The body of a robot's wrist joint holds a drive on one axis and meets the neighbouring link on a second axis, square to the first. Distances count from where the axes cross. The drive, Ø58 with a 3 mm flange of Ø70.3 under the reducer's Ø70 flange, slides in from the output end and seats at 26 mm with eight M3 and a Ø2 dowel on Ø64. The output face lies at 43, with a seal Ø72 x 4 set 2 mm inside it. Backward, a Ø60 circuit board ends at 40 and needs 4 mm for plugs; a cap closes it with a Ø64.8 spigot, a 1.5 mm O-ring and four M2 on Ø73.6. Sideways, the neighbour's spigot, Ø65.9 x 9.5 with eight radial M3 and a Ø3 dowel, enters at 58.5. A rubber band 9.5 mm wide covers these screws and ends flush with the branch. Up to five 1.7 mm wires run from the board past the drive and out through the spigot. Torque reaches 28 N m, 55 in an emergency stop. 600 a year.

Two crossing hollow cylinders would waste most of a solid block, and 600 a year don't carry a die. So it is sand-cast in A356 with cores, and only the seats are machined.

The barrel is Ø80 with a 4 mm wall, the branch Ø76, and an 8 mm radius blends them. Loads are light: 55 N m on eight screws at 32 mm radius is 215 N each.

Inside, a shelf 11 mm thick, bored Ø58.4, lets the drive's body pass and takes the M3 threads. The wider mouth above it, Ø70.4, centres the flange. The rear end at 45 mm leaves 5 behind the board, and its Ø65 land takes the cap's spigot and O-ring groove.

The socket is bored Ø66 from a core 1.8 mm smaller in radius. Outside it is cut down to Ø73 for the band, which leaves 3.5 mm for the countersunk heads. A slot lets the dowel in, so the link fits one way only. Paint goes on last, with the seats masked.

The part in CadQuery (millimetres):

```python
"""Small housing."""

import math
import cadquery as cq

WRIST = 102
SEAM_GAP = 0.5
LEAD_IN = 0.5
SLIP = 0.04
PIN_FIT = 0.02  # a dowel's hole is reamed so much under size where it stays, and over size where it slips

# z points from the branch's axis to the output, x along the branch
barrel = 40  # radii of the housing
wall = 4
branch = 38
seat = 36.5  # under the seam band
socket = 33
mouth = 35.2
land = 32.5
span = WRIST  # from this housing's centre to the next
seam = 43
back = 45
grip = 9.5  # length of the socket
radial = (8, 3)  # screws round the socket: count, thread
ring_h = 3
cap = (36.8, 2, 6)  # cap screws: radius, thread, length
case_z = 29  # the reducer's flange seats here
case_flange = 7  # its thickness
case_screws = (8, 32, 3, 12)  # count, radius, thread, length
seal = (31, 36)  # radii of the lip seal's land and seat
pins = ((3, 8), (2, 6))  # diameter and length of the dowels of the spigot and of the motor cup
cup = 29
cup_flange = 3
shelf = 11  # length of the housing's threaded shelf

reach = span - seam - SEAM_GAP
shelf_z = case_z - cup_flange
shelf_lo = shelf_z - shelf

BLEND = 8
CORE_R = 4
CORE_STOCK = 1.8
LAND_L = 9
CORE_EDGE = 2.5  # least radius on the core
CAP_CORD, SEAL_ROOM = 1.5, 0.78  # the O-ring of a cap, and the share of its cord that it keeps
CAP_PLAY = 0.1
GLAND_DEEP = 2.2
GLAND_LEAD = 0.3
SEAL_DEEP = 6
PITCH = {2: 0.4, 3: 0.5}
TAP_DRILL = {2: 1.6, 3: 2.5}
CLEAR = {3: 3.4}
SUNK_HEAD, SUNK_DEEP = 2.24, 0.3
POINT = 0.3  # height of a drill's point over its diameter


def spin(points, at=cq.Plane.XY()):
    """Revolves a half section of (radius, height) points about the z axis of a plane."""
    half = cq.Workplane(cq.Plane(at.origin, at.xDir, at.yDir * -1))
    return half.polyline(points).close().revolve(360, (0, 0, 0), (0, 1, 0))


def bore(d, depth, tap=0, thread=0, sink=0):
    """A drilled hole, down from the origin: tapped to a depth, countersunk or reamed."""
    r, top = d / 2, max(tap, sink, d) / 2
    steps = [(top, thread), (r, thread)] if tap else [(r, top - r)]
    half = [(0, -1), (top, -1), (top, 0), *steps, (r, depth), (0, depth + POINT * d)]
    return spin([(u, -v) for u, v in dict.fromkeys(half)])


def tapped(size, thread):
    return bore(TAP_DRILL[size], thread + 2.5 * PITCH[size], tap=size, thread=thread)


def around(plane, r, count, tool):
    """Copies of a tool at even angles that straddle the x axis of a plane."""
    shape = tool.val()
    return cq.Workplane(plane).polarArray(r, 180 / count, 360, count).eachpoint(lambda loc: shape.moved(loc), True)


# Barrel and branch with their blend, longer than the housing at all three ends
tee = (
    cq.Workplane(cq.Plane((0, 0, -back - 12), (-1, 0, 0), (0, 0, 1)))
    .circle(barrel)
    .extrude(back + seam + 24)
    .union(cq.Workplane(cq.Plane((0, 0, 0), (0, 0, 1), (1, 0, 0))).circle(branch).extrude(reach + 12))
    .edges("not (%CIRCLE or %LINE)")
    .fillet(BLEND)
)
body = tee.intersect(cq.Workplane("XY", origin=(0, 0, -back)).rect(2 * reach, 2 * reach).extrude(back + seam))

# The cored way through the branch; the shelf and the mouth's wall run on across it
core_wall = barrel - 0.3
plug = (
    cq.Workplane("XZ")
    .moveTo(0, shelf_lo)
    .lineTo(core_wall - CORE_R, shelf_lo)
    .tangentArcPoint((core_wall, shelf_lo + CORE_R), relative=False)
    .lineTo(core_wall, seam + 20)
    .lineTo(0, seam + 20)
    .close()
    .revolve(360, (0, 0, 0), (0, 1, 0))
)
branch_room = (
    cq.Workplane(cq.Plane((0, 0, 0), (0, 0, 1), (1, 0, 0)))
    .circle(socket - CORE_STOCK)
    .extrude(reach + 1)
    .cut(plug)
    .faces("%CYLINDER")
    .sort(lambda face: face.Area())[-1]
    .edges()
    .filter(lambda e: e.positionAt(0.5).z > shelf_lo - 0.1 and 0.1 < e.positionAt(0.5).x < barrel)
    .fillet(CORE_EDGE)
)
body = body.cut(branch_room)

# The barrel's inside: cap land, motor room, threaded shelf, mouth
inner, fit = barrel - wall, cup + 0.2
barrel_room = (
    spin([
        (0, -back - 1), (land, -back - 1), (land, LAND_L - back), (inner, LAND_L + 4 - back), (inner, shelf_lo - 4),
        (fit, shelf_lo), (fit, shelf_z), (mouth, shelf_z), (mouth, seam + 1), (0, seam + 1),
    ])
    .edges(cq.selectors.RadiusNthSelector(-1))
    .fillet(CORE_R)
)
body = body.cut(barrel_room)

# groove of the cap's O-ring
gland_r = land - CAP_PLAY + SEAL_ROOM * CAP_CORD
gland_mouth = gland_r + GLAND_LEAD * math.tan(math.radians(30))
body = body.cut(spin([
    (0, -back), (gland_mouth, -back), (gland_r, GLAND_LEAD - back), (gland_r, GLAND_DEEP - back), (0, GLAND_DEEP - back),
]))

# seat of the lip seal
seal_r, floor = seal[1], seam - SEAL_DEEP
body = body.cut(spin([(0, floor), (seal_r, floor), (seal_r, seam - LEAD_IN), (seal_r + LEAD_IN, seam), (0, seam)]))

# The mouth of the housing's branch; z points into it
socket_plane = cq.Plane((reach, 0, 0), (0, 0, 1), (-1, 0, 0))
before_mouth = cq.Plane((reach + 1, 0, 0), (0, 0, 1), (-1, 0, 0))

# Bores the socket and turns the seat of the band
body = body.cut(spin([
    (0, -1), (socket + LEAD_IN, -1), (socket + LEAD_IN, 0), (socket, LEAD_IN), (socket, grip + 0.5), (0, grip + 0.5),
], socket_plane))
body = body.cut(cq.Workplane(before_mouth).circle(branch + 5).circle(seat).extrude(grip + 1))

# Slot for the spigot's dowel
pin = pins[0][0]
slot_wide, slot_deep = pin + SLIP, (grip + pin) / 2 + 0.5
body = body.cut(cq.Workplane(before_mouth).center(socket + 3, 0).rect(10, slot_wide).extrude(slot_deep + 1))

# Screws of the reducer's case, and the dowel that turns the motor cup to its place
count, r, size, length = case_screws
thread = length - (case_flange - size - 0.2) - cup_flange + 1.5 * PITCH[size]
body = body.cut(around(cq.Plane((0, 0, shelf_z), (1, 0, 0), (0, 0, 1)), r, count, tapped(size, round(thread, 1))))
cup_pin_z = case_z - 0.5 - pins[1][1]
dowel = bore(round(pins[1][0] - PIN_FIT, 2), shelf_z - cup_pin_z + 1)
body = body.cut(dowel.translate((r, 0, shelf_z)))

# Cap screws
r, size, length = cap
body = body.cut(around(cq.Plane((0, 0, -back), (1, 0, 0), (0, 0, -1)), r, 4, tapped(size, length - ring_h + 1)))

# The ring of countersunk screws of the socket
count, size = radial
sunk = bore(CLEAR[size], seat - socket + 1, sink=round(SUNK_HEAD * size + 2 * SUNK_DEEP, 1))
screw_plane = cq.Plane((reach - grip / 2, 0, 0), (0, 0, 1), (-1, 0, 0))
body = body.cut(around(screw_plane, seat, count, sunk.rotate((0, 0, 0), (0, 1, 0), 90)))

result = body
```
